A ball screw drives one axis of a robot beside an operator. This part keeps fingers and dirt off the screw while the carriage passes underneath. x runs from the motor end, y from the middle, z up from the axis's base. In the machine this axis lies on its side, with y upward.

- Length: between a motor flange at x = 0 and an end cap at x = 428.
- Supports: flat tops at z = 73, up to y = ±26, with M3 threads at x = 80 and 422.5, y = ±18.
- Below it moves a block ±30 wide, up to z = 68.
- The carriage's arms leave sideways between z = 49 and 57, then rise from y = ±44 outward to z = 79, where a plate spans them.
- The axis's body has a wall along each side, from y = ±42 outward, that ends at z = 47.
- The axis moves only while the operator holds two start buttons, one with each hand.
- A hand may lean on it with 100 N.
- Another axis of the same machine needs the same section, 652 mm long.
- 100 a year of each length.

The section is the same from end to end and two lengths share it, about 108 m a year, so it is extruded in 6063-T6, sawn, drilled and countersunk.

The moving arms set the outline. The sides stand at y = ±42 and end at z = 59, 2 mm clear of the arms each way; the top at z = 76 stays 3 mm under the plate. The sides are 2 mm thick and the top 3 mm, enough for four sunk M3 heads.

The cover doesn't keep fingers out at the sides. For the arms a slot 12 mm high stays open along each side, between body and cover, and the 16 mm screw lies 34 mm behind it, where ISO 13857 asks for 100 mm. The arms are 8 mm thick and need their play, so longer sides can't close it. The two start buttons guard the operator, whose hands are both on them, but nobody else. So a fixed screen is asked of the machine's designer: closed sheet along both sides and the back, up to 2 m above the floor, since the slots lie up to 1.2 m high. Its front edges stay at least 850 mm, an arm's length, from the slots wherever the axis moves. Without that screen the machine may not run where anyone else can reach the axis. Dirt can still fall on the screw through the upper slot, so a wiper in each end of the nut, to fit the 16 mm screw, is asked of the ball screw's designer. The wipers keep that dirt from the balls.

Between its screws the cover spans 342 mm. With a second moment of about 4,100 mm⁴, 100 N in the middle bends it by some 0.3 mm, and the block below has 5 mm of room.

It is 427.4 mm long, 0.3 mm short at each end, so it drops in between flange and cap. Two shallow grooves run along the top.

The model, in OpenSCAD:

```openscad
// Y cover.

$fn = 96;

CLEAR = 3.4;  // M3
SUNK_HEAD = 2.24;

top = 76;
cover_half = 42;
cover_flat = 27;
cover_edge = 72;
skirt = 59;
end = 14;
cover_screw = [80, 18];

COVER_T = 3;
END_CAP = 3;
length = 417;
gap = 0.3;
eps = 0.01;

line = [
    [cover_flat - 1, top],
    [cover_flat - 1, top - 0.5],
    [cover_flat - 2.5, top - 0.5],
    [cover_flat - 2.5, top]
];
outer = concat([[cover_half, skirt], [cover_half, cover_edge], [cover_flat, top]], line);
inner = [[cover_half - 2, skirt], [cover_half - 2, cover_edge - 2], [cover_flat + 2, top - COVER_T]];

function reversed(points) = [for (i = [len(points) - 1 : -1 : 0]) points[i]];
function mirrored(half) = concat(half, [for (p = reversed(half)) [-p[0], p[1]]]);

// A hole down from the origin. mouth: a 90 degree countersink's diameter.
module countersunk(d, depth, mouth) {
    sink = (mouth - d) / 2;
    translate([0, 0, -depth - eps])
        cylinder(d = d, h = depth + 2 * eps);
    translate([0, 0, -sink])
        cylinder(r1 = d / 2, r2 = mouth / 2 + eps, h = sink + eps);
}

module cover_screws() {
    for (x = [cover_screw[0], length + (end - END_CAP) / 2], y = [-cover_screw[1], cover_screw[1]])
        translate([x, y, top])
            countersunk(CLEAR, COVER_T, SUNK_HEAD * 3);
}

difference() {
    translate([gap, 0, 0])
        rotate([90, 0, 90])
            linear_extrude(height = length + end - END_CAP - 2 * gap)
                polygon(concat(mirrored(outer), reversed(mirrored(inner))));
    cover_screws();
}
```
